Dust on a rail's ball grooves must be pushed aside before a guide block reaches it, with hardly any drag.

Datum: screw axis; y across, z up.
- Clamped flat between a plastic cap and a steel plate by M2 screws at y ±9.3, z 1. Both have a foot 24.2 mm wide, down to z −7, and wings 26.6 mm wide from z 2.9 to 7.2. The cap also has round scoops of about 1 mm radius on the ball lines, right behind the wiper.
- Rail: channel 25 mm wide, floor at z −7.5, top at z 2.5; the floor's corners have a radius of 0.76 mm, and the channel's upper edges have chamfers of 0.8 mm.
- Ball grooves in the channel's walls: a ball of 2.381 mm at y ±12, z −3 just touches them. A relief 0.8 mm wide runs along each groove's root, out to y ±13.9.
- A 6 mm screw turns through the middle.
- Grease nipple, 4 mm hexagon, passes at y −5.8, z 3.7.
- Speed 83 mm/s; drag about 1 N.
- Thickness: 1 mm at most.
- Grease, light dust, 10 to 40 °C. 2,000 a year.

Only the ball grooves have to be clean, so only there does the rubber touch. Round lips of 1.34 mm radius on the ball lines press 0.15 mm into the grooves. Everywhere else the foot stays 0.1 mm off the channel's walls and floor, and 0.3 mm at its corners, which blocks coarse dirt without drag. Two places on each side stay open. The relief in the groove's root is 0.8 mm wide and still 0.6 mm deep beyond the lip: no ball runs there, but dust in it passes. Under the wing, the channel's chamfered edge leaves a gap of up to 0.9 mm, where even coarse dirt can pass above the groove.

The lips touch only if the sheet keeps its place. The usual 2.2 mm holes would let it shift 0.1 mm on its M2 screws, and with only 0.03 mm of press that could take a lip 0.07 mm off its groove. So the screw holes are 1.8 mm: an M2 thread is at least 1.88 mm across, and they grip it even when cut 0.05 mm too wide. The 0.15 mm of press then makes up for 0.05 mm of error in the lips' cut and 0.1 mm in the screws' places.

The sheet is 0.5 mm thick, so little rubber rubs. The cap's scoops stand behind the lips, which are therefore squeezed more than bent. With 0.15 mm of press over the 1.2 mm that a lip stands out from the plate, soft nitrile of 4 MPa bears on about 1 mm² of edge with 4 × 0.15 / 1.2 = 0.5 N. Even at a friction of 1, both lips together drag with about 1 N. Nitrile stands the grease.

The hole for the screw is 6.6 mm: 0.3 mm clear all round, so the turning thread doesn't wear it. A 4.9 mm hole passes the nipple's hexagon, 4.6 mm over its corners. The wings follow the cap and plate, which clamp them over the rail's top.

The outline is flat. A steel-rule die could punch the small screw holes, but it holds only about 0.25 mm, too coarse for the lips, so the part is laser-cut from sheet, to about 0.05 mm.

The model, in FreeCAD:

```python
"""End wiper."""

import FreeCAD as App
import Part
from FreeCAD import Vector

GRIP_D = 1.8  # holes that grip the M2 screws, so that the sheet can't shift
SIDES = (-1, 1)
CHANNEL_W, FLOOR_Z = 25, -7.5
GUIDE_BALL_D = 2.381
BALL_Y, BALL_Z = 12, -3
BALL_LINES = [(s * BALL_Y, BALL_Z) for s in SIDES]
CAP_SCREWS = [(s * 9.3, 1) for s in SIDES]
CAP_TOP = 7.2
CAP_W = 26.6
WING_Z = 2.9
CAP_CHAMFER = 0.7
PORT = (-5.8, 3.7)
PORT_WAY_D = 4.9
WIPER_T, LIP_PRESS, WIPER_GAP, WIPER_BORE = 0.5, 0.15, 0.1, 6.6  # the press makes up for errors of the cut and of the screws' places


def mirrored(half):
    """A closed outline from its +y half."""
    return [*half, *[(-y, z) for y, z in reversed(half)]]


def cap_outline(foot_w, bottom):
    """The end view of cap, wiper and plate: a foot in the rail's channel, and two wings over its lips."""
    c = CAP_CHAMFER
    return mirrored([(foot_w / 2 - c, bottom), (foot_w / 2, bottom + c), (foot_w / 2, WING_Z), (CAP_W / 2, WING_Z), (CAP_W / 2, CAP_TOP - c), (CAP_W / 2 - c, CAP_TOP)])


outline = cap_outline(CHANNEL_W - 2 * WIPER_GAP, FLOOR_Z + WIPER_GAP)
bore = WIPER_BORE
thickness = WIPER_T
lip_r = GUIDE_BALL_D / 2 + LIP_PRESS


def disc(r, y, z):
    """A round through the sheet's thickness."""
    return Part.makeCylinder(r, thickness, Vector(0, y, z), Vector(1, 0, 0))


points = [Vector(0, y, z) for y, z in outline]
sheet = Part.Face(Part.makePolygon(points + points[:1])).extrude(Vector(thickness, 0, 0))
sheet = sheet.fuse([disc(lip_r, y, z) for y, z in BALL_LINES]).removeSplitter()

holes = [disc(bore / 2, 0, 0)]
holes += [disc(GRIP_D / 2, y, z) for y, z in CAP_SCREWS]
holes.append(disc(PORT_WAY_D / 2, *PORT))

result = sheet.cut(holes)
Part.show(result)
```
